Design the insulating body of a blind-mating DC plug on a circuit board. Datum: board's top face (y = 0), plug's centre line (x = 0), mouth plane (z = 0, the board extending behind it); mm.

- Seen through a wall window 36 wide, y = 1 to 23; the mouth must lie inside that outline.
- Floating socket nose: 31.4 x 14.8, centred at y = 13.4, lower corners cut by 3, others rounded 1.5; enters 16 deep and may arrive 0.8 off centre.
- Two 4 mm power pins at x = ±11.5, y = 13.4. Their knurls are 4.2 across, and 5.2 mm collars seat 18 behind the mouth.
- Positions for 1.5 mm signal pins, knurled to 1.7: three columns at 5, three rows at 3.3, centred on y = 13.4, without the middle of the left column.
- Board holes, 2.5 across, at x = ±15.2, 6 behind the mouth.
- Plugging force: 150 N, 75 on each power pin.
- Flame-retardant; 50,000 a year.

The body carries hot pins and a hard push, so I mould it in PBT with 30% glass, grade V0. The mould opens along the pins, with 0.5° of draft; a side core forms the two screw pilots from below.

The shroud is 35.2 mm wide with 1.5 mm walls, 0.4 mm inside the window's outline at each side. Its mouth is 32.2 x 15.6 mm, with a lead-in 0.6 mm wider all round to gather the floating nose. Chamfers of 3 mm in the lower corners key the socket. They also leave plastic above the pilots, which are 6 mm deep.

A 3 mm floor holds the pins, in holes 0.02 mm smaller than their knurls. Each power collar presses on about 7.5 mm², so 75 N gives 10 MPa.

The push acts 13.4 mm above the board and tips the body backwards. Three ribs run 21 mm back, 15 mm behind the screws, so each screw sees about 150 x 13.4 / 15 / 2 = 67 N.

The part in OpenSCAD (millimetres):

```openscad
// DC housing.

$fn = 96;

WINDOW_SILL = 59;
DC_WINDOW = [36, 22];
PLUG_D = 21;
PLUG_FLOOR = 3;
PLUG_WALL = 1.5;
PLUG_DRAFT = 0.5;
MOUTH_SILL = 5.5;
APRON_SILL = 1.6;
WINDOW_PLAY = 0.4;
MOUTH_R = PLUG_WALL / 2;  // inside corners of the DC plug's shroud
DC_PIN_Y = 13.4;
DC_PITCH = 23;
SIGNAL_GRID = [5, 3.3];
DC_KEY = 3;
KNURL_STEP = 0.2;
KNURL_BITE = 0.02;
FOOT = [4.6, 8.4];
FOOT_X = 15.2;
FOOT_SCREW_Z = -6;
FOOT_PILOT = [1.8, 6];
PINS = [4, 1.5];  // diameter: power, signal
BOARD = 2;
MAIN_Z = 6;
POST_L = 48;
MAIN_TOP = MAIN_Z + BOARD;
UPPER_Z = MAIN_TOP + POST_L;
UPPER_TOP = UPPER_Z + BOARD;

eps = 0.01;

// Block centred on x, from y0 to y1, that narrows from z = 0 down to -depth.
module drafted_block(width, y0, y1, depth) {
    height = y1 - y0;
    inset = depth * tan(PLUG_DRAFT);
    translate([0, (y0 + y1) / 2, 0])
        mirror([0, 0, 1])
            linear_extrude(height = depth,
                           scale = [1 - 2 * inset / width, 1 - 2 * inset / height])
                square([width, height], center = true);
}

module foot_pilots() {
    for (x = [-FOOT_X, FOOT_X])
        translate([x, -eps, FOOT_SCREW_Z])
            rotate([-90, 0, 0])
                cylinder(d = FOOT_PILOT[0], h = FOOT_PILOT[1] + eps);
}

// Shroud, apron and feet of a plug that fills its window.
module plug_shell() {
    width = DC_WINDOW[0] - 2 * WINDOW_PLAY;
    top = WINDOW_SILL + DC_WINDOW[1] - WINDOW_PLAY - UPPER_TOP;
    bottom = MOUTH_SILL - PLUG_WALL;
    difference() {
        union() {
            // shroud
            drafted_block(width, bottom, top, PLUG_D);
            // ribs
            for (i = [-1:1])
                translate([i * width / 3, 0, 0])
                    drafted_block(PLUG_WALL, 0, MOUTH_SILL, PLUG_D);
            // apron
            drafted_block(width, APRON_SILL, MOUTH_SILL, PLUG_WALL);
            // bosses for the screws, clear of the mouth
            for (x = [-FOOT_X, FOOT_X])
                translate([x, 0, 0])
                    drafted_block(FOOT[0], 0, MOUTH_SILL, FOOT[1]);
        }
        foot_pilots();
    }
}

module dc_mouth() {
    width = DC_WINDOW[0] - 2 * WINDOW_PLAY - 2 * PLUG_WALL;
    top = 2 * DC_PIN_Y - MOUTH_SILL - 0.2;
    depth = PLUG_D - PLUG_FLOOR;
    corner_r = MOUTH_R + 0.25;  // the draft narrows it toward the floor

    // centres of the rounded corners
    key = DC_KEY + corner_r * tan(22.5);
    corners = [
        for (side = [-1, 1])
            for (p = [
                [width / 2 - key, MOUTH_SILL + corner_r],
                [width / 2 - corner_r, MOUTH_SILL + key],
                [width / 2 - corner_r, top - corner_r]
            ])
                [side * p[0], p[1]]
    ];

    // drafted corner with the floor fillet, as [radius, z]
    fillet_x = corner_r - (depth - MOUTH_R) * tan(PLUG_DRAFT) - MOUTH_R / cos(PLUG_DRAFT);
    steps = 24;
    profile = concat(
        [[0, 0], [corner_r, 0]],
        [
            for (i = [0:steps])
                let (a = PLUG_DRAFT + (90 - PLUG_DRAFT) * i / steps)
                    [fillet_x + MOUTH_R * cos(a), -depth + MOUTH_R - MOUTH_R * sin(a)]
        ],
        [[0, -depth]]
    );

    hull()
        for (p = corners)
            translate(p)
                rotate_extrude()
                    polygon(profile);

    // lead-in
    lead = 0.6;
    lead_depth = 1.5;
    lead_taper = 25;
    hull()
        for (p = corners)
            translate([p[0], p[1], -lead_depth])
                cylinder(r1 = corner_r + lead - lead_depth * tan(lead_taper),
                         r2 = corner_r + lead + eps * tan(lead_taper),
                         h = lead_depth + eps);
}

module pin_hole(x, y, d) {
    translate([x, y, -PLUG_D - eps])
        cylinder(d = d + KNURL_STEP - KNURL_BITE, h = PLUG_FLOOR + 2 * eps);
}

module housing() {
    difference() {
        plug_shell();
        dc_mouth();
        for (x = [-DC_PITCH / 2, DC_PITCH / 2])
            pin_hole(x, DC_PIN_Y, PINS[0]);
        for (i = [-1:1], j = [-1:1])
            if (i != -1 || j != 0)
                pin_hole(i * SIGNAL_GRID[0], DC_PIN_Y + j * SIGNAL_GRID[1], PINS[1]);
    }
}

housing();
```
